- Carries the machine's name on the front of a surface grinder's cast base, at shin height.
- It lies flat on a painted wall at the bottom of a shallow recess. The wall is flat for 310 mm across; nothing limits the height.
- The wall has four tapped M3 holes at the corners of a rectangle 289 mm wide and 91 mm high, centred on the recess. The screws are M3x6 button heads, 5.7 mm across.
- No load beyond a knock from a shoe or a broom.
- Splashes of coolant and way oil, and regular wiping.
- 300 a year.

Nothing loads this plate, so besides showing the name it only has to stay flat, resist coolant and have no sharp corners. I use 1 mm aluminium 5052, which doesn't rust where the surface gets scratched.

The outline is 300 x 102 mm. That puts the screw holes 5.5 mm from the edges, so the 5.7 mm heads sit fully on the plate with about 2.6 mm beyond them. It also leaves 5 mm of flat wall at each side. The corners have a 3 mm radius so that they don't catch a cloth or a hand.

The four holes are 3.4 mm, which gives the M3 screws some play against the tapped holes in the casting. With 1 mm under the head, an M3x6 still has 5 mm in the iron. Laser cutting makes outline and holes in one go, and 300 a year doesn't justify a blanking tool.

A blank plate wouldn't name the machine, so "PLC surface grinder 250 x 500" is engraved in the front, with capitals 20 mm high. It is 0.2 mm deep, so that coolant and wiping don't take it off, and 0.8 mm of the sheet remains behind it. On one line the name would be over 370 mm long, more than the plate, so the size stands on a second line. The longer line stays under 275 mm, which leaves at least 12 mm at each end. A 1 mm cutter mills the letters after the laser cutting.

The model, in build123d:

```python
"""Name plate."""

from itertools import product as combinations
from build123d import *

ADD = Mode.ADD
CUT = Mode.SUBTRACT
WAYS = {"+x": (1, 0, 0), "-x": (-1, 0, 0), "+y": (0, 1, 0), "-y": (0, -1, 0), "+z": (0, 0, 1), "-z": (0, 0, -1)}
CLEARANCE = {3: 3.4, 4: 4.5, 5: 5.5, 6: 6.6, 8: 9, 10: 11, 12: 13.5, 16: 17.5}
SIGN_THICK = 1


def both(size):
    return -size, size


def grid(*values):
    return list(combinations(*[value if isinstance(value, (list, tuple)) else [value] for value in values]))


NAMEPLATE, NAMEPLATE_SCREWS = (300, 102), grid(both(144.5), both(45.5))
NAME = [("PLC surface grinder", 18), ("250 x 500", -18)]  # each line and its y on the plate
CAPITALS, ENGRAVED = 20, 0.2  # height and depth of the letters
SECTION_PLANES = {"x": Plane.YZ, "y": Plane.XZ, "z": Plane.XY}


def section_plane(axis, level):
    return SECTION_PLANES[axis].offset(-level if axis == "y" else level)


def pattern(axis, span, spots, mode, shape, *sizes, **more):
    with BuildSketch(section_plane(axis, min(span))) as sketch:
        with Locations(*(spots if isinstance(spots, list) else [spots])):
            shape(*sizes, **more)
    extrude(sketch.sketch, abs(span[1] - span[0]), dir=WAYS["+" + axis], mode=mode)


def rod(axis, d, span, spots=(0, 0), mode=ADD):
    pattern(axis, span, spots, mode, Circle, d / 2)


def bore(axis, d, span, spots=(0, 0)):
    rod(axis, d, span, spots, CUT)


def bars(axis, size, span, spots=(0, 0), mode=ADD, r=0):
    pattern(axis, span, spots, mode, *((RectangleRounded, *size, r) if r else (Rectangle, *size)))


size = NAMEPLATE
screws = NAMEPLATE_SCREWS
font_size = CAPITALS * 100 / Text("H", 100).bounding_box().size.Y  # gives capitals their height in any font

with BuildPart() as piece:
    bars("z", size, (0, SIGN_THICK), r=3)
    bore("z", CLEARANCE[3], (0, SIGN_THICK), screws)
    for line, y in NAME:
        pattern("z", (SIGN_THICK - ENGRAVED, SIGN_THICK), (0, y), CUT, Text, line, font_size)

result = piece.part
```
